- Removable cover for a service opening high in the side of a winding machine's drive housing. Behind it run a chain sprocket and cables, so it must need a tool to open and must let no finger through.
- The opening is 360 mm wide and 150 mm high, with 20 mm corners, in a flat 8 mm steel wall. Its centre is the datum.
- The wall has four M6 threads at ±193 mm across and ±61 mm up. The screws are 12 mm long with 10 mm heads.
- An electrical box ends 92 mm below the datum. The wall's flat face ends 95 mm above it.
- Load: only a push by hand from outside.
- Indoor workshop; taken off for service.
- Yearly need: 40.

A flat plate laid over the opening is enough: it rests on the wall all round, so a push from outside is carried at all four edges.

- **Material and process:** 3 mm S235, laser-cut, deburred by hand and painted. There are no folds.
- **Size:** 410 x 170 mm. Above and below it overlaps the opening by only 10 mm, which leaves 7 mm to the electrical box and 10 mm to the end of the wall's flat face.
- **Screws:** a 10 mm overlap has no room for a screw with a 10 mm head. The sides therefore overlap by 25 mm and take all four screws, in 6.6 mm holes 12 mm from the edge.
- **Screw length:** 12 mm passes the 3 mm cover and fills the wall's 8 mm of thread.
- **Guarding:** the plate has no vents, since moving parts lie behind it.
- **Handling:** corners are rounded to 12 mm and the rim is broken 0.3 mm on both sides, because the cover is lifted off by hand.

CAD program (OpenSCAD, mm):

```openscad
// Top hatch cover.

$fn = 96;

EDGE_BREAK = 0.3;  // on cut edges that a hand meets; plates that the tumbler doesn't take are deburred by hand
TOP_HATCH_W = 360;
TOP_HATCH_H = 150;
TOP_COVER_W = TOP_HATCH_W + 50;
TOP_COVER_H = TOP_HATCH_H + 20;
TOP_COVER_T = 3;
TOP_COVER_EDGE = 12;
TOP_HATCH_SCREWS = [
    for (s = [-1, 1], t = [-1, 1])
        [s * (TOP_COVER_W / 2 - TOP_COVER_EDGE), t * (TOP_COVER_H / 2 - 2 * TOP_COVER_EDGE)]
];
CLEARANCE_M6 = 6.6;
eps = 0.01;

module drill(places, d, depth) {
    for (p = places)
        translate([p[0], p[1], -eps])
            cylinder(d = d, h = depth + 2 * eps);
}

module rounded(w, h, r) {
    offset(r = r)
        square([w - 2 * r, h - 2 * r], center = true);
}

// Rounded plate with its outline chamfered on both sides
module plate(w, h, t, r, edge) {
    hull() {
        linear_extrude(t)
            rounded(w - 2 * edge, h - 2 * edge, r - edge);
        translate([0, 0, edge])
            linear_extrude(t - 2 * edge)
                rounded(w, h, r);
    }
}

// Above the electrical box, before the spindle's sprocket and the cables under the roof
module top_hatch_cover() {
    difference() {
        plate(TOP_COVER_W, TOP_COVER_H, TOP_COVER_T, TOP_COVER_EDGE, EDGE_BREAK);
        drill(TOP_HATCH_SCREWS, CLEARANCE_M6, TOP_COVER_T);
    }
}

top_hatch_cover();
```
